A robot arm's power and encoder cables plug in at the back of its base, on this plate, which also closes the base's connector box. Datum: the centre of the box's face, seen from outside, x right and y up, in mm.
- Box face 200 × 150, opening 172 × 126; M5 threads at x ±92, y −60, 0 and 60. A flat rubber gasket lies between.
- Two sockets centred at x −58 and −6, each with a 35 × 86 cut-out and M4 screws at ±16, ±51.5 from its centre.
- Inside: a circuit board on M3 spacers at x 29 and 75, y −14 and 52; a battery with M3 screws at x 27 and 77, y −42; a cable comb with M4 × 12 screws at x −32, y ±24, of which 5 mm enter the plate.
- An M4 earth screw inside.
- No screw inside the gasket may open a way for dust.
- 200 a year.

Sockets fasten from outside, and board, battery, comb and earth from inside. Every one of those threads has to be blind to keep dust out, and that sets the thickness. The deepest, an M4 for the comb, needs 7 mm of thread and about 9 mm with the drill's point. A 10 mm plate leaves 1 mm closed.

With screws at its sides only, such a plate would still not be stiff enough across the 184 mm between them. Squeezed from 1.5 to 1.25 mm, the gasket's 10 mm wide strip along the top pushes back with some 0.7 MPa, or 7 N/mm. Above the windows the plate is a strip 30 mm high, with I = 30 × 10³ / 12 = 2500 mm⁴. Taken alone, it would bow 5 × 7 × 184⁴ / (384 × 69 000 × 2500) = 0.6 mm, over twice the squeeze of 0.25 mm. That would leave the gasket nearly slack in the middle of top and bottom, where dust can pass. So the plate has two more M5 screws, at x 0, y ±68, in the middle of the gasket's strip. They halve the span, and the bow falls to a sixteenth, 0.04 mm. At the same two places I ask the box's designer for M5 threads 12 mm deep, and the gasket's designer for 5.5 mm holes. I use 6061-T6, which taps cleanly and earths through one screw.

The outline and both socket windows are cut by laser. The holes are drilled and tapped on the mill, from both faces. The plate measures 198 × 146 mm with 8 mm corners, just inside the box's face. Eight 5.5 mm holes take the M5 screws. The 17 mm strip between the windows carries the comb's two threads in its middle.

The part in build123d (millimetres):

```python
"""Connector plate."""

import math
from collections import namedtuple
from build123d import *

STOCK = 3
LEAD_IN = 0.6
PITCH = {3: 0.5, 4: 0.7, 5: 0.8, 6: 1.0, 8: 1.25, 10: 1.5, 12: 1.75, 16: 2.0, 20: 2.5}
TAP_DRILL = {3: 2.5, 4: 3.3, 5: 4.2, 6: 5.0, 8: 6.8, 10: 8.5, 12: 10.2, 16: 14.0, 20: 17.5}
CLEARANCE = {3: 3.4, 4: 4.5, 5: 5.5, 6: 6.6, 8: 9, 10: 11, 12: 13.5, 16: 18}
COUNTERBORE = {3: 6.5, 4: 8, 5: 10, 6: 12, 8: 15, 10: 18, 12: 28, 16: 30}
DRILL_POINT = 140


def top(z, x=0, y=0):
    return Plane((x, y, z), (1, 0, 0), (0, 0, 1))


def opposite(plane, behind=0):
    """The face that looks the other way, so far behind this one."""
    return Plane(plane.origin - plane.z_dir * behind, plane.x_dir, -plane.z_dir)


def bottom(*place):
    return opposite(top(*place))


def flipped(points):
    """The same points or corners, as the opposite face sees them."""
    return [(u, -v, *rest) for u, v, *rest in reversed(points)]


def grid(us, vs):
    return [(u, v) for u in us for v in vs]


def both(size, about=0):
    return about - size, about + size


def oblong(u0, u1, v0, v1, r):
    """An outline is a list of corners (centre u, centre v, radius), anticlockwise; a hollow corner has a negative radius."""
    return [(u0 + r, v0 + r, r), (u1 - r, v0 + r, r), (u1 - r, v1 - r, r), (u0 + r, v1 - r, r)]


def disc(d, u=0, v=0):
    return [(u, v, d / 2)]


def tangents(corners, grow=0.0):
    """The straight line from each corner of an outline to the next."""
    lines = []
    for (au, av, ar), (bu, bv, br) in zip(corners, [*corners[1:], corners[0]]):
        out = math.atan2(bv - av, bu - au) - math.acos((ar - br) / math.hypot(bu - au, bv - av))
        lines.append([(u + (r + grow) * math.cos(out), v + (r + grow) * math.sin(out)) for u, v, r in ((au, av, ar), (bu, bv, br))])
    return lines


CENTRE = [(0, 0)]
Facing = namedtuple("Facing", "at us vs stock", defaults=[2 * STOCK])
Seat = namedtuple("Seat", "at d depth cored above lead", defaults=[0, 0, LEAD_IN])
BackFace = namedtuple("BackFace", "at d width through")  # a face inside a wall, cut by a disc that comes through the wall's bore
Pocket = namedtuple("Pocket", "at corners depth above", defaults=[0])
Holes = namedtuple("Holes", "at points d depth kind above", defaults=["through", 0])


class Screws(namedtuple("Screws", "at points d length grip head", defaults=["Cap screw"])):
    """A set of screws. at: the joint face, looking toward the heads; grip: from there to under the heads."""

    def tapped(self, through=0):
        if through:
            return Holes(self.at, self.points, self.d, through, "tapped through")
        return Holes(self.at, self.points, self.d, math.ceil(self.length - self.grip + 2 * PITCH[self.d]), "tapped")

    def cleared(self, beyond=0):
        return Holes(opposite(self.at), flipped(self.points), CLEARANCE[self.d], self.grip + beyond)

    def sunk(self, depth, above=0):
        face = self.at.offset(self.grip + depth)
        return [Holes(face, self.points, COUNTERBORE[self.d], depth, "flat", above), Holes(face.offset(-depth), self.points, CLEARANCE[self.d], self.grip)]

    def on(self, face):
        return self._replace(at=face)


LUG = 1
Plate = namedtuple("Plate", "corners thickness windows cuts", defaults=[(), ()])
BOX_WIDTH = 200
BOX_HEIGHT = 150
PANEL_SHEET = 10
# The two screws at x 0 keep the gasket pressed along top and bottom
PANEL_SCREWS = Screws(top(0), grid(both(BOX_WIDTH / 2 - 8), (-60, 0, 60)) + grid([0], both(BOX_HEIGHT / 2 - 7)), 5, 20, PANEL_SHEET, "Button screw")
SOCKET_US = (-58, -6)
SOCKET_CUTOUT = (35, 86)
SOCKET_SCREWS = Screws(top(0), grid(both(16), both(51.5)), 4, 10, 4)
BOARD_PLACE = (52, 19)
STANDOFF_STUD = 5
BOARD_HOLES = grid(both(23), both(33))
BATTERY_PLACE = (52, -42)
BATTERY_SCREWS = Screws(top(0), grid(both(25), [0]), 3, 8, 3)
BASE_COMB_SCREWS = Screws(top(0), grid([sum(SOCKET_US) / 2], both(24)), 4, 12, 7)
PANEL_EARTH, PANEL_EARTH_AT = Screws(top(0), CENTRE, 4, 6, LUG), bottom(0, SOCKET_US[0] + 6, -56).rotated((0, 0, 90))
CONNECTOR_PLATE = Plate(oblong(*both(BOX_WIDTH / 2 - 1), *both(BOX_HEIGHT / 2 - 2), 8), PANEL_SHEET,
                        [oblong(*both(SOCKET_CUTOUT[0] / 2, u), *both(SOCKET_CUTOUT[1] / 2), 3) for u in SOCKET_US],
                        [PANEL_SCREWS.cleared(), *[Holes(top(PANEL_SHEET, u), SOCKET_SCREWS.points, SOCKET_SCREWS.d, 6.5, "tapped") for u in SOCKET_US],
                         Holes(bottom(0, *BOARD_PLACE), BOARD_HOLES, 3, STANDOFF_STUD + 1, "tapped"), BATTERY_SCREWS.on(bottom(0, *BATTERY_PLACE)).tapped(),
                         BASE_COMB_SCREWS.on(bottom(0)).tapped(), PANEL_EARTH.on(PANEL_EARTH_AT).tapped()])


def outline(corners, at=Plane.XY, grow=0.0):
    with BuildSketch(at) as sketch:
        if len(corners) == 1:
            with Locations(corners[0][:2]):
                Circle(corners[0][2] + grow)
        else:
            with BuildLine():
                sides = [Line(*ends) for ends in tangents(corners, grow)]
                for side, following in zip(sides, [*sides[1:], sides[0]]):
                    TangentArc(side @ 1, following @ 0, tangent=side % 1)
            make_face()
    return sketch.sketch.face()


def prism(corners, at, z0, z1, mode=Mode.ADD, grow=0.0):
    return extrude(outline(corners, at.offset(z0), grow), z1 - z0, dir=at.z_dir, mode=mode)


def spun(profile, at=Plane.XY):
    """A profile of (radius, z) or (radius, z, corner radius), revolved about the plane's normal."""
    with BuildPart() as round_part:
        with BuildSketch(Plane(at.origin, at.y_dir, at.x_dir)) as sketch:
            Polygon(*[point[:2] for point in profile], align=None)
            for r, z, corner in (point for point in profile if len(point) == 3):
                fillet(sketch.vertices().sort_by_distance((r, z, 0))[0], corner)
        revolve(axis=Axis(at.origin, at.z_dir))
    return round_part.part


def drill_point(d):
    return d / 2 / math.tan(math.radians(DRILL_POINT / 2))


def pilot_drill(holes):
    """Diameter and full depth of the drill that goes before a tap or reamer in a blind hole."""
    if holes.kind.startswith("tapped"):
        return TAP_DRILL[holes.d], holes.depth + 2 * PITCH[holes.d]
    return holes.d - 0.2, holes.depth + 1


def removed(cut):
    """The room that a machined feature leaves."""
    if isinstance(cut, Facing):
        return [cut.at * Solid.make_box(abs(cut.us[1] - cut.us[0]), cut.vs[1] - cut.vs[0], cut.stock, top(0, min(cut.us), cut.vs[0]))]
    if isinstance(cut, Pocket):
        return [prism(cut.corners, cut.at, -cut.depth, cut.above, Mode.PRIVATE)]
    if isinstance(cut, BackFace):
        return [prism(disc(cut.d), cut.at, -cut.width, 0, Mode.PRIVATE)]
    r = cut.d / 2
    floor, mouth = [(0, -cut.depth), (r, -cut.depth)], [(r, cut.above), (0, cut.above)]
    if isinstance(cut, Seat):
        return [spun(floor + ([(r, -cut.lead), (r + cut.lead, 0), (0, 0)] if cut.lead else mouth), cut.at)]
    if cut.kind in ("tapped", "reamed blind"):
        d, depth = pilot_drill(cut)
        floor = [(0, -depth - drill_point(d)), (d / 2, -depth), (d / 2, -cut.depth), (r, -cut.depth)]
    hole = spun(floor + mouth)
    return [cut.at.location * Pos(*point) * hole for point in cut.points]


def machine(cuts):
    for cut in cuts:
        add(removed(cut), mode=Mode.SUBTRACT)


plate = CONNECTOR_PLATE

with BuildPart() as piece:
    prism(plate.corners, Plane.XY, 0, plate.thickness)
    for window in plate.windows:
        prism(window, Plane.XY, 0, plate.thickness, Mode.SUBTRACT)
    machine(plate.cuts)

result = piece.part
```
